- Vertical axle on which the upper part of a small teaching arm turns by hand over its oak base.
- Datum: underside of the oak block that it carries. All depths run down from there.
- Above the datum: a 7.9 mm socket, 12 mm deep, that must grip the spindle. An M4 screw enters from the top and reaches 9.7 mm into the spindle.
- 0 to 1 mm: thrust washer, 8.4 mm bore. 1 to 26.6 mm: base, 8.3 mm bore.
- Then a 1.6 mm washer (8.4 mm bore), a spring of 9.6 mm inside diameter set 9 mm long, a 1.2 mm seat with a 5.3 mm bore, and an M5 locknut 6.2 mm high.
- The spring may be squeezed 1 mm further, no more.
- The desk is at 48.6 mm.
- Spring force up to 38 N; tilting moment up to 1 N m, when the arm is raised or lowered by hand against its friction.
- 10 needed a year.

Oak attacks zinc plating, so the spindle is stainless; 303 turns and taps easily. It is a turned piece, threaded at both ends.

The journal is 8 mm, its top 10 mm knurled about 0.1 mm proud for a press fit in the 7.9 mm socket. Where it leaves the block it is hollow for the screw, and the tilting moment bends it to 1000 / 47 = 21 MPa, so the bores set the diameter, not strength.

The journal ends 36.2 mm below the block. The set spring ends at 37.2 mm, so after 1 mm more the seat meets the journal's end and the nut can't squeeze the spring further. That makes the journal 48.2 mm long.

The M5 stud adds 10 mm: 1 mm of gap, the seat, the nut and 1.6 mm through it. Its tip stays 2.4 mm above the desk. The M4 thread is 13 mm deep in a 16 mm hole, so the screw tightens before it reaches the end of the thread.

The model, in CadQuery:

```python
"""Waist spindle. z = 0 is its top end, on the socket's floor, and z runs down; the block's underside is at z = 12.
Knurled at the top, which is drawn plain, and tapped there for the M4 screw; its M5 end takes the locknut."""

import cadquery as cq

LEAD_IN = 0.5
BASE_H = 47.6
RECESS_H = 22
BLOCK_RISE = 19
SOCKET_FLOOR = 7                                 # below a cross axis in the block, BLOCK_RISE above its underside
M2_5, M3, M4, M5, M6, M7_5 = 2.5, 3, 4, 5, 6, 7.5
PITCH = {M2_5: 0.45, M3: 0.5, M4: 0.7, M5: 0.8, M6: 1, M7_5: 0.5}
WAIST_WASHER_T = 1.6
LIGHT_SPRING = (1.2, 12, 9)                      # wire, outside, length as set: 4.8 N/mm, 34 N
TAKE_UP = 1                                      # a nut goes this much further, until its spring seat meets the journal's end
PIN_D, PIN_CHAMFER = 8, 0.3
RELIEF_D, RELIEF_W, THREAD_CHAMFER = {M5: 3.7, M6: 4.4}, 1.5, 0.6
NUT_STUD = 10
SPINDLE_TAP, SPINDLE_HOLE = 13, 16
THRUST_T = 1
BREAK = 0.3
AXIS_Z = BASE_H + THRUST_T + BLOCK_RISE
SPINDLE_JOURNAL = AXIS_Z - SOCKET_FLOOR - RECESS_H + WAIST_WASHER_T + LIGHT_SPRING[2] - TAKE_UP


def half_section(points):
    """The section of a turned piece, from (radius, z) corners."""
    return cq.Workplane("XZ").polyline(points).close()


def stud_end(d, shoulder, length, way):
    """Corners from a shoulder over the thread relief to the tip of a stud."""
    r, relief = d / 2, RELIEF_D[d] / 2
    corners = [(relief, 0), (relief, RELIEF_W), (r, RELIEF_W), (r, length - THREAD_CHAMFER), (r - THREAD_CHAMFER, length), (0, length)]
    return [(radius, shoulder + way * z) for radius, z in corners]


def journal_end(z):
    """Corners from a journal over its end, which is the spring seat's stop, to the tip of the M5 stud."""
    return [(PIN_D / 2, z - PIN_CHAMFER), (PIN_D / 2 - PIN_CHAMFER, z), *stud_end(M5, z, NUT_STUD, 1)]


def tapped_hole(d, mouth, way, depth, drilled, lead):
    """Corners from the floor of a blind tapped hole to its mouth."""
    r, core = d / 2, (d - PITCH[d]) / 2
    corners = [(0, drilled), (core, drilled), (core, depth), (r, depth), (r, lead), (r + lead, 0)]
    return [(radius, mouth + way * z) for radius, z in corners]


spindle = half_section([*tapped_hole(M4, 0, 1, SPINDLE_TAP, SPINDLE_HOLE, BREAK), (PIN_D / 2 - LEAD_IN, 0), (PIN_D / 2, LEAD_IN),
                        *journal_end(SPINDLE_JOURNAL)]).revolve(360, (0, 0, 0), (0, 1, 0))

result = spindle
```
